A lock cylinder has a row of five pin chambers, drilled down through a rib on its body. This part shuts their open ends and holds the springs in.

- Datum: the rear end of the rib, z = 0, forward positive; heights from the rib's top.
- Chambers: 3.2 mm across, at z = 6.1, 9.9, 13.7, 17.5 and 21.3 mm.
- Rib: 5.3 mm wide at the top, narrowing by 8° a side to 4.1 mm at 4.3 mm down. This undercut is full up to z = 18.4 and then runs out.
- A flange rises from the rib at z = 23.2.
- Springs: up to 0.9 N each, outward.
- Room above the rib: 4 mm.
- It must come off for a change of pins.
- 400,000 a year, in dry graphite and damp air.

Five springs push with 4.5 N at most, so thin strip is enough. I use stainless 304, 0.3 mm thick, which needs no plating after it is cut.

The part is a channel, blanked and folded on a multi-slide machine. Its legs reach 3.8 mm down the rib and are crimped inward to 4.24 mm between their feet. The rib is 5.3 mm wide above them, so the springs cannot lift the cover, yet it can be prised off or slid back.

The legs stop at z = 18.4, where the undercut begins to run out. The first chamber lies beyond that, so a flat tongue 4.1 mm wide goes on over it and ends 0.1 mm short of the flange. The tongue needs no legs, as it holds a single spring.

The model, in FreeCAD:

```python
"""Spring cover. The rib's rear end is at z = -1.5 here, and its top at y = 10."""

from math import radians, tan
import FreeCAD as App
import Part
from FreeCAD import Vector

SEAT_Z = 21.3
CAP_T = 0.38
FLANGE_Z, BODY_REAR = SEAT_Z + CAP_T, -1.5
RIB_TOP = 10
DOVETAIL_W, DOVETAIL_H, DOVETAIL_ANGLE = 4.1, 4.3, 8
COVER_T, COVER_W, COVER_LEG = 0.3, 5.9, 3.8
DOVETAIL_END = 16.9
COVER_END = FLANGE_Z - 0.1

crimped = True

top, low = COVER_W / 2, RIB_TOP - COVER_LEG
foot = DOVETAIL_W / 2 + (DOVETAIL_H - COVER_LEG) * tan(radians(DOVETAIL_ANGLE)) if crimped else top
length = DOVETAIL_END - BODY_REAR
corners = [(foot, low), (top, RIB_TOP), (-top, RIB_TOP), (-foot, low)]


def round_top(solid, radius):
    """Fillet the two long edges at the top."""
    edges = [
        e for e in solid.Edges
        if e.BoundBox.XLength < 0.01 and e.BoundBox.YMin > RIB_TOP - 0.01
    ]
    return solid.makeFillet(radius, edges)


points = [Vector(x, y, BODY_REAR) for x, y in corners]
profile = Part.Face(Part.makePolygon(points + points[:1]))

inside = round_top(profile.extrude(Vector(0, 0, length)), COVER_T)
below = Part.makeBox(
    2 * COVER_W, 2 * COVER_T, length,
    Vector(-COVER_W, low - 2 * COVER_T, BODY_REAR),
)
# a tongue covers the first chamber
tongue = Part.makeBox(
    DOVETAIL_W, COVER_T, COVER_END - DOVETAIL_END,
    Vector(-DOVETAIL_W / 2, RIB_TOP, DOVETAIL_END),
)
# join type 2 keeps the corners sharp
outline = profile.makeOffset2D(COVER_T, 2)
cover = round_top(outline.extrude(Vector(0, 0, length)), 2 * COVER_T)
cover = cover.cut(inside).cut(below).fuse(tongue)

result = cover
Part.show(result)
```
